A turning shaft enters a vacuum chamber from below, and its ball bearing has to be kept down in its carriage. Twenty of these retainers a year.

The bearing is a 6009: 75 outside, with an inner ring 54.6 across its shoulder. It lies flush with the carriage's top face, which is the datum. The shaft above it is 50. The carriage has three M5 threads on an 88 circle, at 30, 150 and 270 degrees.

On top of the retainer sits an earthing contact ring, 76 across, with a 4 mm flange and three M4 x 8 screws on a 67 circle at 0, 120 and 240 degrees. A sensor stands beside it, its near side 55 from the axis.

Air on the shaft pushes up with 200 N; ignore the weight it carries. The retainer is in the earth path from contact ring to carriage.

The load is small and the part is a flat ring, so I laser-cut it from 6 mm 6061, which conducts well and is left bare for the earth path.

Its 57 bore clears the inner ring by 1.2 all round and the shaft by 3.5, so only the outer ring is held. The outside is 100, which stays 5 short of the sensor.

Three 5.5 holes take the M5 screws, at 67 N each. Their 8.5 heads stop 1.75 short of the contact ring. Between them are three M4 threads for that ring; its screws reach 4 mm into the plate, and the 6 mm thickness keeps their tips off the bearing.

The model, in build123d:

```python
"""Bearing cap."""

import functools
import math
from build123d import *

ALU = "aluminium"
AL6061 = "aluminium 6061-T6"
CLEAR = {3: 3.4, 4: 4.5, 5: 5.5, 6: 6.6, 8: 9, 10: 11, 12: 13.5}  # clearance holes
ADD, CUT = Mode.ADD, Mode.SUBTRACT
CENTRE = [(0, 0)]


def level(axis, at):
    """The sketch plane square to an axis: (y, z), (x, z) or (x, y) lie in it."""
    return {"x": Plane.YZ.offset(at), "y": Plane.XZ.offset(-at), "z": Plane.XY.offset(at)}[axis]


def push(sketch, start, end, axis="z", mode=ADD, place=None):
    """Extrudes a sketch along an axis from start to end; place turns and shifts the feature."""
    place = place or Location()
    way = Vector(*(float(axis == a) for a in "xyz"))
    extrude(place * level(axis, start).location * sketch, amount=end - start, dir=(place * Pos(way)).position - place.position, mode=mode)


def rod(d, start, end, at=CENTRE, axis="z", mode=ADD, place=None, bore=0):
    with BuildSketch() as sketch:
        with Locations(*at):
            Circle(d / 2)
            if bore:
                Circle(bore / 2, mode=CUT)
    push(sketch.sketch, start, end, axis, mode, place)


def drill(d, start, end, at=CENTRE, axis="z", place=None):
    rod(d, start, end, at, axis, CUT, place)


def ring_of(circle, n, start=0, about=(0, 0)):
    turns = [math.radians(start + 360 * k / n) for k in range(n)]
    return [(about[0] + circle / 2 * math.cos(a), about[1] + circle / 2 * math.sin(a)) for a in turns]


PIECES = {}


def listed(name, entry):
    def enter(make):
        make = functools.cache(make)
        make.piece, PIECES[name] = name, entry
        return make
    return enter


def made(name, material, finish, **more):
    return listed(name, {"folder": name.lower().replace(" ", "_"), "material": material, "finish": finish, **more})


GROUND_RING_SCREWS = ring_of(67, 3)
BEARING_CAP_SCREWS = ring_of(88, 3, 30)
BEARING_CAP_T = 6


@made("Bearing cap", AL6061, ALU)
def make_bearing_cap():
    """Holds the shaft's bearing down against the air, which pushes the shaft into the chamber, and carries the earthing contact ring."""
    with BuildPart() as p:
        rod(100, 0, BEARING_CAP_T, bore=57)
        drill(CLEAR[5], 0, BEARING_CAP_T, BEARING_CAP_SCREWS)
        drill(4, 0, BEARING_CAP_T, GROUND_RING_SCREWS)
    return p.part


result = make_bearing_cap()
```
